Cooling air enters a machine through its base, and the inlet fan must come out downward for service, without opening the machine. Design the part that carries the fan. Positions are from the fan's axis.

- Base plate above: a 123 mm square opening. Outside it are four M4 threads, at 74.2 mm from the centre on the x and y axes.
- Fan: 120 × 120 × 38 mm, 0.34 kg with its guard, four holes on a 105 mm square parallel to the opening. Its M4 × 50 screws enter from above, through a guard 1.6 mm thick.
- Filter below: a 120 mm square frame, turned 45° to the fan. Its four M4 screws go up into the base plate's threads.
- A cable block begins 102 mm to one side.
- One per machine, 100 machines a year.

Four screws should release everything, so the filter's own screws also hold this plate under the base. It needs plain 4.5 mm holes for them and M4 threads for the fan.

It is a flat laser-cut piece of 5052, with the four threads drilled and tapped afterwards. At 4.76 mm thick it gives M4 nearly seven turns, so no loose nuts are needed under the fan.

The outline is 170 mm square, which overlaps the base opening by 23.5 mm on each side and leaves 17 mm to the cable block. The fan's screws come out about 5.6 mm below the plate. Because the filter is turned 45°, their tips lie outside its frame. A 114 mm round hole passes the air.

The part in CadQuery (millimetres):

```python
"""Fan plate."""

import cadquery as cq

CLEAR = {3: 3.4, 4: 4.5, 5: 5.5, 6: 6.6, 8: 9}  # clearance holes
FAN_OPENING, FAN_PITCH = 114, 105  # 120 mm fan
FAN_HOLES = [(x * FAN_PITCH / 2, y * FAN_PITCH / 2) for x in (-1, 1) for y in (-1, 1)]
FAN_HOLES_TURNED = [(x * FAN_PITCH / 2**0.5, y * FAN_PITCH / 2**0.5) for x, y in ((1, 0), (0, 1), (-1, 0), (0, -1))]
FAN_PLATE = 170
FAN_PLATE_T = 4.76

plate = (
    cq.Workplane("XY")
    .box(FAN_PLATE, FAN_PLATE, FAN_PLATE_T, centered=(True, True, False))
    .edges("|Z")
    .fillet(12)
    .faces(">Z")
    .workplane()
    .hole(FAN_OPENING)
    .pushPoints(FAN_HOLES_TURNED)
    .hole(CLEAR[4])  # the filter's screws hold it under the base plate
    .pushPoints(FAN_HOLES)
    .hole(4)  # M4
)

result = plate
```
